On a travelling bridge, an energy chain is pulled along by the floor of the truck above it. You design the piece between the two. Datum is the underside of that floor, an 8 mm steel plate. The chain's end bracket is a flat foot, 67.6 across the chain, 30 along it and 3 thick, with two 5.5 holes 44 apart across the chain. It must seat 16 below the datum, facing down, so that the chain's upper run lies level. At one of the two chains, a 50 mm cable hole through the floor comes within 3 of the foot's long edge, seen from below.

Chain and cables pull with about 100 N along the travel, 36 below the datum, reversing at every turn. The bracket has to come off for service, from below only. Steel dust settles everywhere. Each machine has two chains, and 30 machines are built a year, so we need 60.

The gap is 16, so a solid block fills it. A folded bracket would carry the load too, but it needs bending and gives less thread. I use flat bar in S235, 66 x 30 x 16, which backs the bracket's foot to within 0.8 at each side and welds to the floor plate along its two 30 mm ends. A seam along the long edge would run into the cable hole.

Two M5 threads, 44 apart, go right through. A screw of 12 passes the 3 mm foot and holds in 9 mm of thread, and a through hole is simple to tap in a jig. The load asks little: 100 N at 36 mm is 3.6 N m on a block 30 long, which two end seams with a throat of 3 bear at about 4 MPa.

The model, in FreeCAD:

```python
"""Chain driver. z = 0 is the underside of the floor, and z points down from it."""

import FreeCAD as App
import Part
from FreeCAD import Vector

DRIVER = (66, 30, 16)
CHAIN_END_SCREWS = 44


def row(count, pitch):
    return [(k - (count - 1) / 2) * pitch for k in range(count)]


CHAIN_END_HOLES = row(2, CHAIN_END_SCREWS)

w, l, t = DRIVER
block = Part.makeBox(w, l, t, Vector(-w / 2, -l / 2, 0))
for x in CHAIN_END_HOLES:
    block = block.cut(Part.makeCylinder(5 / 2, t, Vector(x, 0, 0)))

result = block
Part.show(result)
```
